The first thing to touch an obstacle, or a shin, is the soft face of a carrier's bumper, 300 pieces a year. It is held in an aluminium rail 271 mm long and 30 mm high, whose front has a 14 mm slot between lips 2 mm thick, with a cavity 26 mm high and 12 mm deep behind; screw heads fill the rear 3.3 mm of that cavity, and the soft face must go in after they are tightened. Caps then close both ends of the rail; their tongues reach 15 mm in and take up the rear 7.9 mm of the cavity. From the rail's front face, a lamp above the bumper reaches 11 mm forward, and the bumper gives way by 15 mm before it stops, so the soft face has to touch first even then. Knocks reach 1,000 N.

One constant section along the whole rail suits an extrusion, cut to 271 mm. EPDM is soft enough for a shin and lasts on a dusty floor.

The lamp sets the depth. With the bumper fully in, the lamp stands 11 + 15 = 26 mm ahead of the rail's face, so the rubber is 31 mm deep and still leads by 5 mm.

A T-shaped foot, 22 mm high and 3 mm thick, holds it behind the rail's lips. Its neck is 13.6 mm high, which leaves 0.2 mm on each side of the slot, so the strip slides in from the end. Front to back it has no play, as the neck is just as long as the lips are thick, so it goes in wet with soapy water. The foot stays 5.7 mm clear of the screw heads and 1.1 mm clear of the caps' tongues, and the caps keep the strip from sliding out.

Outside, the section tapers from 28 to 20 mm, and corners of 9 mm radius leave no hard edge at the front.

The model, in CadQuery:

```python
"""Bumper rubber. Tapered D-section whose T-foot slides into the rail."""

import cadquery as cq

RAIL_L = 271
RAIL_WALL = 2
RAIL_SLOT = 14
RUBBER_DEPTH, RUBBER_H, RUBBER_NOSE, RUBBER_R = 31, 28, 20, 9
RUBBER_FOOT = (3, 22)

nose = (
    cq.Workplane("XZ")
    .workplane(offset=-RAIL_L / 2)
    .polyline([
        (0, -RUBBER_H / 2),
        (RUBBER_DEPTH, -RUBBER_NOSE / 2),
        (RUBBER_DEPTH, RUBBER_NOSE / 2),
        (0, RUBBER_H / 2),
    ])
    .close()
    .extrude(RAIL_L)
    .edges("|Y")
    .edges(">X")
    .fillet(RUBBER_R)
)

neck = cq.Workplane("XY").box(RAIL_WALL, RAIL_L, RAIL_SLOT - 0.4).translate((-RAIL_WALL / 2, 0, 0))

foot = (
    cq.Workplane("XY")
    .box(RUBBER_FOOT[0], RAIL_L, RUBBER_FOOT[1])
    .edges("|Y")
    .fillet(1)
    .translate((-RAIL_WALL - RUBBER_FOOT[0] / 2, 0, 0))
)

rubber = nose.union(neck).union(foot)

result = rubber
```
